One plate should carry a robot's control electronics, 13 kg in all, and be reached from a rear door. It fixes to two box posts centred 272.7 mm either side of the middle. The room is 596 mm wide, from 384 to 1046 mm above the floor. Side fans blow at 912 mm. The door's posts leave only 315 mm between them, but the cabinet's sides are open until their panels go on.

Units, width × height in mm: computer 210 × 150, arm controller 230 × 150, three drives 36 × 130, safety controller 90 × 100, switch 44 × 110, two converters 56 × 125, one 40 × 125, rescue supply 40 × 125, contactor 70 × 46, fuse block 110 × 70. Their M4 holes lie 7 mm beyond top and bottom, on the centreline, or 15 mm in from each side if wider than 100. A 160 × 100 board has M3 holes at ±74, ±44 and its centre. Seen from the door, a 32 mm cable grommet sits 60 mm right of the middle, 600 mm up. Sixty a year.

Everything should be mounted on the bench and go in as one, through the cabinet's open side, so the plate is flat and open: 576 × 564 mm, laser-cut from 4.76 mm 5052-H32. That thickness gives nearly seven turns of M4 thread, so the units screw straight in without nuts behind.

The units stand in three rows. Computer and arm controller, the two largest, sit at 900 mm, level with the fans. Drives, safety controller, switch, one large converter and the rescue supply share the row at 700. Fuse block, contactor, power board and the other converters sit at about 520.

Six M4 screws hold the plate to the posts, in rows 260 mm apart. With the plate's own 4.1 kg they share (13 + 4.1) × 9.81 ≈ 170 N. The cable hole falls between the two lower rows.

CAD program (build123d, mm):

```python
"""Electronics plate."""

from functools import cache
from math import radians, sin, tan
from typing import NamedTuple
from build123d import *

SKIN = 1.9
PLATE, THICK_PLATE = 9.53, 12.7
CLEARANCE = {2.5: 2.9, 3: 3.4, 4: 4.5, 5: 5.5, 6: 6.6, 8: 9}


def grid(xs, ys):
    return [(x, y) for x in xs for y in ys]


def pair(half, middle=0):
    return (middle - half, middle + half)


def top(z, points):
    return [Pos(x, y, z) for x, y in points]


def at(frame, spots, lift=0):
    """The spots as they lie in a frame, raised along their own axes."""
    return [frame * spot * Pos(0, 0, lift) for spot in spots]


def level(z):
    return Plane.XY.offset(z)


def outline(points, plane=Plane.XY):
    """A closed outline through (x, y) or (x, y, corner radius)."""
    corners = []
    for before, here, after in zip([points[-1], *points], points, [*points[1:], points[0]]):
        p, radius = Vector(here[:2]), here[2] if len(here) > 2 else 0
        a, b = (Vector(before[:2]) - p).normalized(), (Vector(after[:2]) - p).normalized()
        half = radians(a.get_angle(b)) / 2
        corners.append((p + a * radius / tan(half), p + (a + b).normalized() * radius * (1 / sin(half) - 1), p + b * radius / tan(half)) if radius else (p, None, p))
    with BuildSketch(plane) as sketch:
        with BuildLine():
            for (start, middle, end), following in zip(corners, [*corners[1:], corners[0]]):
                if middle is not None:
                    ThreePointArc(start, middle, end)
                if (following[0] - end).length > 1e-6:
                    Line(end, following[0])
        make_face()
    return sketch.sketch


def rectangle(xs, ys, radius=0, plane=Plane.XY):
    (x0, x1), (y0, y1) = xs, ys
    return outline([(x0, y0, radius), (x1, y0, radius), (x1, y1, radius), (x0, y1, radius)], plane)


def block(xs, ys, zs, radius=0, mode=Mode.ADD):
    extrude(rectangle(xs, ys, radius, level(zs[0])), zs[1] - zs[0], mode=mode)


def drill(spots, d, depth):
    with Locations(*spots):
        Cylinder(d / 2, depth, align=(Align.CENTER, Align.CENTER, Align.MAX), mode=Mode.SUBTRACT)


HALF_W = 300
SHELL_Z = 368
BAY_Z = SHELL_Z + PLATE
PORT_D = 32
DECK_TOP = 1065
DECK_Z = DECK_TOP - THICK_PLATE
POST_W = 50.8
FRAME_MID = (BAY_Z + DECK_Z) / 2
FRONT_POST_X = HALF_W - SKIN - POST_W / 2
RACK_T = 4.76
RACK_ROWS = (-260, 0, 260)
WALL_PORT = (-60, 600)  # cable hole in the cabinet's front wall, seen from the front
RACK_PORT = [(-WALL_PORT[0], WALL_PORT[1])]


class Unit(NamedTuple):
    """A cased electrical unit on a mounting flange."""
    width: float
    length: float
    height: float
    grams: float
    bought: str

    @property
    def holes(self):
        return grid(pair(self.width / 2 - 15) if self.width > 100 else [0], pair(self.length / 2 + 7))


UNITS = {
    "Computer": Unit(210, 150, 70, 2600, "fanless industrial computer 24 V 60 W, EtherCAT master"),
    "Arm controller": Unit(230, 150, 110, 4200, "arm controller 48 V DC 30 A, 60 A peak, with 24 V logic inlet, STO, safe stop and pose signals, rescue inlet, electronic fuse and brake chopper"),
    "Servo drive": Unit(36, 130, 90, 450, "servo drive 48 V 15 A, 30 A peak, with 24 V logic inlet, STO, safe stop, speed and position over FSoE, limit inputs and brake output"),
    "Safety controller": Unit(90, 100, 110, 600, "safety controller 24 V 6 W, two channels, 16 safe input and 16 safe output pairs, FSoE master, Ethernet"),
    "Sonar controller": Unit(30, 100, 70, 250, "safety ultrasonic evaluation unit 24 V 4 W, PL d, for two transducers, with safe outputs"),
    "Rescue supply": Unit(40, 125, 100, 800, "DC buffer supply 48 V 1 A, with its own 20 Wh cells and charger"),
    "Network switch": Unit(44, 110, 85, 400, "Ethernet switch 24 V 24 W, 8 ports, with PoE"),
    "Converter 24 V": Unit(56, 125, 110, 900, "DC-DC converter 48 V to 24 V 240 W"),
    "Converter 12 V": Unit(40, 125, 100, 550, "DC-DC converter 48 V to 12 V 60 W"),
    "Contactor": Unit(70, 46, 72, 450, "DC contactor 48 V 100 A, coil 24 V 4 W, with mirror contact and precharge"),
    "Fuse block": Unit(110, 70, 50, 380, "distribution block 48 V 100 A, a live and a switched rail, with twelve fuses"),
    "Junction box": Unit(40, 76, 56, 160, "junction box with terminals and a conduit entry"),
    "Main fuse": Unit(66, 30, 36, 160, "fuse 58 V 80 A in its holder"),
}
RACK_UNITS = [("Computer", (-125, 900)), ("Arm controller", (115, 900)), *(("Servo drive", (x, 700)) for x in (-200, -145, -90)), ("Safety controller", (0, 700)),
              ("Network switch", (80, 700)), ("Converter 24 V", (170, 700)), ("Converter 12 V", (170, 520)), ("Fuse block", (-190, 530)),
              ("Converter 24 V", (112, 520)), ("Contactor", (240, 520)), ("Rescue supply", (240, 700))]
POWER_BOARD_AT = (-40, 520)
POWER_BOARD_HOLES = grid(pair(74), pair(44)) + grid([0], [0])


@cache
def make_electronics_plate():
    """Drawn as seen from the door."""
    with BuildPart() as plate:
        block(pair(HALF_W - 12), pair(282, FRAME_MID), (0, RACK_T), 6)
        drill(top(RACK_T, grid(pair(FRONT_POST_X), [FRAME_MID + row for row in RACK_ROWS])), CLEARANCE[4], RACK_T)
        for name, (x, z) in RACK_UNITS:
            drill(at(Pos(x, z), top(RACK_T, UNITS[name].holes)), 4, RACK_T)
        drill(at(Pos(POWER_BOARD_AT), top(RACK_T, POWER_BOARD_HOLES)), 3, RACK_T)
        drill(top(RACK_T, RACK_PORT), PORT_D, RACK_T)
    return plate.part


result = make_electronics_plate()
```
